The welded frame inside a robot cart needs a base that ties its four posts together and bolts it to the chassis, 40 a year. From the chassis' middle, the posts are 40 mm square and stand at -177 and +143 mm lengthwise by ±221 mm across, while the chassis has M8 threads at -137 and +103 by ±181 mm. A backup supply, 220 × 150 mm and centred at -17, +90, and a 170 mm round transformer at -17, -90 stand on the chassis itself and must lift out upward; the robot arm and the push handle tilt the frame with up to 230 Nm, and it needs an earth connection at the rear.

The supplies have to stand inside the frame, so the base is a flat ring. It is laser cut from 8 mm S235, which welds readily to the posts and stays flat on the chassis.

Outside it measures 370 × 492 mm, 5 mm beyond the posts all round, which leaves a ledge for the weld. The opening is 260 × 382 mm, so the sides are 55 mm wide. Its corners have a 70 mm radius: that leaves a gusset at each post where the M8 hole sits, with 10 mm of metal to the edge, and still clears the supply's corners by 3 mm.

The bolts stand 240 mm apart lengthwise, so 230 Nm pulls each of two with about 480 N. Over the 28 mm from bolt to post the plate sees less than 30 MPa.

An M5 thread at the rear takes the earth lug, on a land left bare when the welded frame is powder coated. The ring weighs 5.5 kg.

The model, in CadQuery:

```python
"""Cart frame foot."""

import cadquery as cq

WALL = 4
BOSS = (24, 20)  # diameter and length
FRAME_FOOT = 8
HALF = 265
# the sizes from here on lie inside
POST = (40, 4)
POSTS = (-177, 143)
POST_Y = HALF - WALL - BOSS[1] - POST[0] / 2
FRAME = (POSTS[0] - POST[0] / 2, POSTS[1] + POST[0] / 2, POST_Y + POST[0] / 2)  # rear, front, half width
CLEAR = {2: 2.4, 2.5: 2.9, 3: 3.4, 4: 4.5, 5: 5.5, 6: 6.6, 8: 9, 10: 11}


def both(size):
    return size, -size


def rounded_between(rear, front, half, radius, thickness):
    return (
        cq.Workplane("XY")
        .center((rear + front) / 2, 0)
        .rect(front - rear, 2 * half)
        .extrude(thickness)
        .edges("|Z")
        .fillet(radius)
    )


def foot_spots():
    inward = POST[0] / 2 + 20
    return [(x, y) for x in (POSTS[0] + inward, POSTS[1] - inward) for y in both(POST_Y - inward)]


def frame_earth_spot():
    return POSTS[0], -45


def frame_foot():
    rear, front, half = FRAME
    bar = POST[0] + 10
    return (
        rounded_between(rear - 5, front + 5, half + 5, 6, FRAME_FOOT)
        .cut(rounded_between(rear + bar, front - bar, half - bar, 70, FRAME_FOOT))
        .faces(">Z")
        .workplane(origin=(0, 0, 0))
        .pushPoints(foot_spots())
        .hole(CLEAR[8])
        .pushPoints([frame_earth_spot()])
        .hole(5)
    )


result = frame_foot()
```
